- Locks a signal-light module by hand onto the level below, carries its LED board and throws the downward light sideways.
- Sizes in mm; heights from the module's lower rim, angles from +x, locked.
- Spigot below: 41.6 diameter, 10 high. Lugs reach 45.2 diameter, undersides at 6, sloping 4°: one 13 wide facing +x, two 9 wide facing ±y at x=−11. Undersides bevelled off over the last 0.8 at their high end. Twist 25° clockwise. Sprung cam at 53°, 0.95 proud.
- O-ring 45x1.8 on a shoulder at −0.2, round a seat of 45.3 diameter that reaches 1.1 and stops the carrier under a sideways push.
- PC collar, joined permanently and watertight: bore 48.8, closing to 48.1 from 8.8 up to the ledge at 10.3, key 3 wide at −x.
- Board 1.6 thick: underside at 57.5, holes of 3.4 at its centre and 2 at x=4.
- Six 0.8 wire loops, 3.2 wide, rock at radius 15.85, every 60°.
- Lowest module: cable cores rise inside to 22.
- 340 N on one lug; 5 N m on the stops.
- −30 to +50 °C, soapy water; self-extinguishing.
- 120,000 a year.

Tracks open upward through the 1.8 mm plate, so the ramps form with a straight pull and no collapsing core. Over 25° at 21.7 mm radius they draw the module down 0.66 mm. The flat foot leaves the O-ring 1.4 mm, a 22% squeeze, outside the lug channels. Only one channel admits the wide lug, so there is one way in.

Injection-moulded flame-retardant PC welds to the PC collar by ultrasound. A band at the foot, 0.15 mm oversize on radius, melts into a seal; the collar's narrow band, as tight on the skirt's top, takes the lugs' pull; the collar's ledge stops the weld. Between its channel and the lug's bevel, one ramp sees 340 N / 12 mm² = 28 MPa. I estimate 50 to 55 MPa at the ledge's root against a 62 MPa yield, so that needs testing.

A white cone spreads the light; its hollow clears the cable cores. Its 7 mm post takes a 3 mm screw; a peg sets the board's angle. Wire slots narrow upward to 1 mm, an edge for each loop to rock on.

The model, in CadQuery:

```python
"""Carrier."""

from math import cos, radians, sin, tan
import cadquery as cq

BODY_R = 25
WALL = 2
DRAFT = 1
FIT_DRAFT = 0.75
MOUTH_R = 24.4
LEDGE_Z = 10.3
KEY_AT, KEY_W, KEY_H = 180, 3, 3  # sets the carrier's angle before the weld closes
TWIST, ENTRY_PLAY, RAMP = 25, 2, 4  # degrees
PLAY, GAP, LEAD_IN = 0.15, 0.2, 0.4  # play on a radius, gap between faces
SPIGOT_R = 20.8
SPIGOT_H = 10
JOINT_CORD = 1.8
SQUEEZE = 0.4
LUG_R = 22.6
LUG_Z = 6
LUGS = [(0, 0, 13), (90, 11, 9), (270, -11, 9)]  # angle that the lug faces, offset, width; the wide lug allows one way in
CAM_AT, CAM_W, CAM_H, CAM_HALF = 53, 3.8, 0.95, 6  # flanks of 30 degrees
CAM = [(-PLAY, -CAM_W / 2), (CAM_H, 0), (-PLAY, CAM_W / 2)]
DECK_Z = SPIGOT_H - WALL
SOCKET_R = SPIGOT_R + PLAY
SEAT_H = JOINT_CORD - SQUEEZE - GAP
FLANGE_T, SKIRT_PLAY = 1.2, 0.1
WELD_H, WELD_BITE = 1.5, 0.15  # shear bands, 0.3 tight on diameter: the skirt's foot seals; the collar's own band, round the skirt's top, takes the lugs' pull
PLATE_Z, PLATE_TOP, WINDOW_R, CONE_R = 11.2, 13, 19.7, 14.5
POST_R, PILOT_D, PILOT_L, PEG_X, PEG_D = 3.5, 2.5, 9, 4, 2  # takes a 3 mm screw for plastics; a peg sets the board's angle
LED_BOARD_Z = 57.5
BOARD_T = 1.6
FLANGE_TOP, TRACK_R, TRACK_Z = SEAT_H + FLANGE_T, LUG_R + PLAY, LUG_Z - 2 * LEAD_IN
PLACE_STEP = 60
PLACES = [PLACE_STEP * k for k in range(6)]
WIRE_D = 0.8
BEND_R = 1.2
WIRE_HOLE = 1
PRELOAD = 0.65
LEG_X = 16
SLOT_FLARE = 9
LOOP_X = LEG_X - WIRE_D + PRELOAD


def lean(height, angle=DRAFT):
    return height * tan(radians(angle))


def polar(r, angle):
    return r * cos(radians(angle)), r * sin(radians(angle))


def mirrored(half):
    return [(-x, z) for x, z in half] + half[::-1]


def turned(*profile):
    """A profile of (r, z) points revolved about z."""
    return cq.Workplane("XZ").polyline(profile).close().revolve(360, (0, 0, 0), (0, 1, 0))


def track_side(half):
    """The ramp that a lug bears on, and the room above it."""
    rise = lean(half, RAMP)
    return [(half, LUG_Z + rise), (-half, LUG_Z - rise), *mirrored([(half + lean(PLATE_TOP - LUG_Z), PLATE_TOP)])]


def channel_side(half):
    """A lug's way in, flared at its mouth."""
    return mirrored([(half + lean(PLATE_TOP - TRACK_Z), PLATE_TOP), (half, TRACK_Z), (half + LEAD_IN, SEAT_H)])


def at_lugs(hoop, side, *turns):
    """What the three lugs cover of a hoop at each of the turns, cut to a side view."""
    arcs = cq.Workplane("XY")
    for turn in turns:
        for way, offset, width in LUGS:
            arc = (
                cq.Workplane("YZ")
                .polyline([(offset + x, z) for x, z in side(width / 2)])
                .close()
                .extrude(BODY_R)
                .rotate((0, 0, 0), (0, 0, 1), way + turn)
                .intersect(hoop)
            )
            arcs = arcs.union(arc)
    return arcs


def key(angle, play=0):
    return (
        cq.Workplane("XY", origin=(0, 0, LEDGE_Z))
        .polarArray(MOUTH_R, angle, 360, 1)
        .rect(WALL + 2 * play, KEY_W + 2 * play)
        .extrude(-KEY_H - 2 * play, taper=DRAFT)
    )


def collar_bore(z, inset=0):
    """The (r, z) point of the collar's bore at a height, or inset from it."""
    return MOUTH_R - lean(z - FLANGE_TOP, FIT_DRAFT) - inset, z


def lug_windows():
    """The lugs' tracks through the carrier, open upward so that the ramps need no collapsing core."""
    high = PLATE_TOP - TRACK_Z
    hoop = turned((WINDOW_R, TRACK_Z), (TRACK_R, TRACK_Z), (TRACK_R + lean(high, FIT_DRAFT), PLATE_TOP), (WINDOW_R - lean(high, 3), PLATE_TOP))
    return at_lugs(hoop, track_side, 0).union(at_lugs(hoop, channel_side, -TWIST, ENTRY_PLAY - TWIST))


def socket():
    """The female bayonet. It is welded ultrasonically into the collar all round, behind the flange that the seal bears on"""
    weld_band = [collar_bore(z, -WELD_BITE) for z in (SEAT_H, FLANGE_TOP + WELD_H)]
    skirt = [collar_bore(z, SKIRT_PLAY) for z in (FLANGE_TOP + WELD_H + LEAD_IN, LEDGE_Z)]
    female = turned((SOCKET_R + lean(PLATE_Z - SEAT_H, FIT_DRAFT), SEAT_H), *weld_band, *skirt,
                    (LUG_R, LEDGE_Z), (LUG_R - PLAY, PLATE_TOP), (0, PLATE_TOP), (0, PLATE_Z), (SOCKET_R, PLATE_Z))
    mouth = turned((WINDOW_R, SEAT_H), (TRACK_R + lean(TRACK_Z - SEAT_H), SEAT_H), (TRACK_R, TRACK_Z), (WINDOW_R, TRACK_Z))
    female = (
        female.cut(lug_windows())
        .cut(at_lugs(mouth, channel_side, -TWIST, ENTRY_PLAY - TWIST))
        .cut(key(KEY_AT, SKIRT_PLAY))
    )

    # the cam's notch, and its channel with the ramp
    seat = cq.Workplane("XY", origin=(0, 0, SEAT_H))
    notch = (
        seat.polyline([(SOCKET_R + x, y) for x, y in CAM])
        .close()
        .extrude(DECK_Z - SEAT_H, taper=FIT_DRAFT)
        .rotate((0, 0, 0), (0, 0, 1), CAM_AT)
    )
    entry, deep = CAM_AT - TWIST, SOCKET_R + CAM_H
    channel = (
        seat.polyline([polar(SPIGOT_R, entry - CAM_HALF), polar(deep, entry - ENTRY_PLAY / 2),
                       polar(deep, entry + CAM_HALF / 2), polar(SPIGOT_R, CAM_AT - CAM_HALF)])
        .close()
        .extrude(DECK_Z - SEAT_H, taper=FIT_DRAFT)
    )

    # each loop passes freely, and rocks on its slot's upper inner edge
    flare = 2 * lean(PLATE_TOP - PLATE_Z, SLOT_FLARE)
    slots = (
        cq.Workplane("XY", origin=(0, 0, PLATE_Z))
        .polarArray(LOOP_X + (WIRE_HOLE - WIRE_D) / 2, 0, 360, len(PLACES))
        .rect(WIRE_HOLE + flare, 2 * BEND_R + WIRE_HOLE + GAP + flare)
        .extrude(PLATE_TOP - PLATE_Z, taper=SLOT_FLARE)
    )
    return female.cut(notch).cut(channel).cut(slots)


def cone_room(top):
    """The cone's hollow, which takes the field wiring when the module stands on the base."""
    return turned((0, PLATE_Z), (CONE_R, PLATE_Z), (CONE_R - WALL, PLATE_TOP), (POST_R - WALL * 3 / 4, top - PILOT_L), (0, top - PILOT_L))


top = LED_BOARD_Z

neck, pin = top - PILOT_L, lean(PILOT_L / 2, FIT_DRAFT)
post = turned((0, PLATE_TOP), (CONE_R, PLATE_TOP), (POST_R + lean(PILOT_L), neck), (POST_R, top),
              (PILOT_D / 2 + pin, top), (PILOT_D / 2 - pin, neck), (0, neck))
peg = cq.Solid.makeCone(PEG_D / 2 + lean(2 * PILOT_L), (PEG_D - PLAY) / 2, 2 * PILOT_L,
                        pnt=cq.Vector(PEG_X, 0, top + BOARD_T - 2 * PILOT_L))

result = socket().union(post).union(cq.Workplane(obj=peg)).cut(cone_room(top))
```
